A pushrod bends a robot's wrist, and this is its upper end. It hangs on a hardened Ø3 pin in a bronze fork and swings up to 35° either way. The pin turns in the fork, so it must stay fixed in your part.

Measure from the pin's centre, downward along the rod. The fork's slot is 3.1 mm wide and closes 3.1 above the pin. Its cheeks end in a 2.6 mm radius about the pin and are 6.6 across outside. The rod is Ø5; its shoulder seats 13 below the pin, and above the shoulder stands an M4 male thread, 6 long.

The load is 730 N, push and pull, reversing whenever the wrist does. It works indoors, greased, behind a soft cuff. Make 600 a year.

The load reverses all day, so neither the pin nor the thread may work loose. The pin is pressed into a reamed 2.98 mm bore, and the rod screws into an M4 thread 7 mm deep, with threadlocker.

The eye is a flat tongue 2.9 mm thick, which leaves 0.1 mm on each side in the slot. Its 2.7 mm radius stays 0.4 clear of the slot's end. Beside the pin that leaves 2 × 1.2 × 2.9 = 7 mm² of metal, so 730 N alone gives 104 MPa, about half the yield of stainless 303, 240 MPa. The press comes on top: 0.02 mm on Ø3 is 0.7%, and this steel leaves its elastic range at 0.12%, so the eye yields round the pin as it goes in. The steel is ductile enough for that, and the eye still grips. With 104 MPa set aside for the pull, the other 136 press on the pin with 136 × 1.2 / 1.5 = 109 MPa. Over the 2.6 mm of bore behind the lead-in, π × 3 × 2.6 = 24.5 mm², that makes 2.7 kN, against the 730 N under which the pin rubs in the greased fork. At equal friction the pin therefore turns in the fork and not in the eye. This steel also machines freely and needs no coating.

The tongue is too thin for an M4 thread. From 3.5 mm below the pin it therefore grows into a 6 × 6 mm shank, which starts 0.9 clear of the cheeks' round ends and so never touches them as it swings. Flats all over make it a milled part, and the square shank also takes a spanner.

The model, in build123d:

```python
"""Link eye."""

from collections import namedtuple
from build123d import *

Y = Vector(0, 1, 0)
Z = Vector(0, 0, 1)
PITCH = {1.6: 0.35, 2: 0.4, 2.5: 0.45, 3: 0.5, 4: 0.7, 6: 1}
TIGHT = 0.02
LEAD_IN, DRILL_POINT = 0.3, 0.6  # the rise of a 118 degree point
Bore = namedtuple("Bore", "at along d depth kind through sink pitch", defaults=("drill", True, 0, None))
SWIVEL_HALF = 2.6
EYE_PIN = (3, 8)
LINK_EYE = (1.45, 2.7, 2.5, 3)
EYE_SHANK = 13
ROD_THREAD = (4, 6.5)


def slab(x, y, z, mode=Mode.ADD):
    x, y, z = sorted(x), sorted(y), sorted(z)
    add(Solid.make_box(x[1] - x[0], y[1] - y[0], z[1] - z[0], Plane((x[0], y[0], z[0]))), mode=mode)


def rod(at, along, d, length, mode=Mode.ADD):
    add(Solid.make_cylinder(d / 2, length, Plane(at, z_dir=along)), mode=mode)


def both(v):
    return -v, v


def patch(u, v, mode=Mode.ADD):
    with Locations((sum(u) / 2, sum(v) / 2)):
        Rectangle(abs(u[1] - u[0]), abs(v[1] - v[0]), mode=mode)


def core_depth(b):
    """How deep the drill goes: a blind thread has room for the tap's lead."""
    return b.depth + (2 * (b.pitch or PITCH[b.d]) if b.kind == "tap" and not b.through else 0)


def bores(table):
    for b in table:
        rod(b.at, b.along, b.d, b.depth, Mode.SUBTRACT)
        if core_depth(b) > b.depth:
            rod(b.at, b.along, b.d - (b.pitch or PITCH[b.d]), core_depth(b), Mode.SUBTRACT)
        if b.kind == "seat":
            add(Solid.make_cone(b.d / 2, 0, DRILL_POINT * b.d / 2, Plane(b.along * b.depth + b.at, z_dir=b.along)), mode=Mode.SUBTRACT)
        if b.sink:
            add(Solid.make_cone(b.sink / 2, b.d / 2, (b.sink - b.d) / 2, Plane(b.at, z_dir=b.along)), mode=Mode.SUBTRACT)


def reamed(at, along, d, depth, through=True):
    return Bore(at, along, d, depth, "ream", through, round(d + 2 * LEAD_IN, 1))


def tapped(at, along, d, depth, through=False, pitch=None):
    return Bore(at, along, d, depth, "tap", through, 0, pitch)


LINK_THREAD = 6
LINK_EYE_HOLES = [reamed((0, LINK_EYE[0], 0), -Y, EYE_PIN[0] - TIGHT, 2 * LINK_EYE[0]), tapped((0, 0, -EYE_SHANK), Z, ROD_THREAD[0], LINK_THREAD + 1)]

half, r, neck, shank = LINK_EYE
with BuildPart() as eye:
    with BuildSketch(Plane.XZ):
        Circle(r)
        patch(both(neck), (-EYE_SHANK, 0))
    extrude(amount=half, both=True)
    slab(both(shank), both(shank), (-EYE_SHANK, -SWIVEL_HALF - 0.9))
    bores(LINK_EYE_HOLES)

result = eye.part
```
